Down the middle of the wearer's back, this part ties a shoulder yoke to a belt and sets the distance between them by hand. Its upper end goes through a ladder lock for 20 mm webbing, with a bar 3.2 mm thick; its lower end must slide sideways along the belt, whose lower edge lies 187 mm below that bar at the usual setting. The belt is 20 mm wide and 1 mm thick, or 2 mm where it is sewn double; the pull is about 40 N by hand, in sweat and rain, and 1,500 are needed each year.

The ladder lock fixes the width, so this is 20 mm polyester webbing, 1 mm thick. At 40 N it carries 2 MPa.

At the bottom I fold it round the belt and sew it back on itself over 30 mm. The loop is 21 mm long inside its straight part, 1 mm more than the belt's width, and 2.2 mm deep, so it also slides over the belt's doubled seam.

At the top the strap goes round the lock's bar and back down as a free tail of 90 mm. That lets the wearer lengthen it by about 45 mm and still grip the end.

With 187 mm between bar and belt, the cut length comes to about 352 mm. It is hot-cut from the roll, which seals the ends, so the tail needs no hem to pass the lock.

CAD program (CadQuery, mm):

```python
"""Link strap. X runs down the back from the lock's bar, and Z away from the wearer."""

import math
import cadquery as cq

WEB_W, WEB_T, LAY = 20, 1, 0.05  # belt webbing, and the air between two layers of one strap
LOOP_R, STEP_ANGLE, STEP_R, STEP_LEAD, SEAM_L = 2.2, 40, 1.6, 1.2, 30
LINK_LOCK_AT, LINK_TAIL_L = 42, 90  # from a line across the yoke down to the lock's bar, and the free tail
LINK_LOOP_R = 1.6
LINK_DROP = 229  # from the same line down to the belt's lower edge


def sin(degrees):
    return math.sin(math.radians(degrees))


def cos(degrees):
    return math.cos(math.radians(degrees))


class Fold:
    """A rolled fold in cloth. A positive angle turns left, seen with X to the right and Z up."""

    def __init__(self, angle, radius):
        self.angle, self.radius = angle, radius


def turned_back(lap, radius=LOOP_R, lead=STEP_LEAD):
    """The way of a strap to the right round a bar and back on itself for the length lap."""
    off = WEB_T + LAY
    slope = (2 * radius - off - 2 * STEP_R * (1 - cos(STEP_ANGLE))) / sin(STEP_ANGLE)
    return [Fold(-180, radius), lead, Fold(-STEP_ANGLE, STEP_R), slope, Fold(STEP_ANGLE, STEP_R), lap]


def trace(outline, path, heading):
    """Draws the right-hand face of the cloth along path."""
    for step in path:
        if isinstance(step, Fold):
            radius = step.radius + math.copysign(WEB_T / 2, step.angle)
            chord = 2 * radius * sin(abs(step.angle) / 2)
            toward = heading + step.angle / 2
            outline = outline.tangentArcPoint((chord * cos(toward), chord * sin(toward)))
            heading += step.angle
        else:
            outline = outline.polarLine(step, heading)
    return outline, heading


LINK_RUN = LINK_DROP - LINK_LOCK_AT
belt_end = [LINK_RUN, *turned_back(SEAM_L, LINK_LOOP_R, WEB_W + 1)]
lock_end = turned_back(LINK_TAIL_L)

# the outline goes out along one face of the cloth, across its end, and home along the other face
outline, heading = cq.Workplane("XZ").moveTo(0, -WEB_T / 2), 0
for path in (belt_end, lock_end):
    outline, heading = trace(outline, path, heading)
    outline = outline.polarLine(WEB_T, heading + 90)
    home = [Fold(-step.angle, step.radius) if isinstance(step, Fold) else step for step in reversed(path)]
    outline, heading = trace(outline, home, heading + 180)

result = outline.close().extrude(WEB_W / 2, both=True)
```
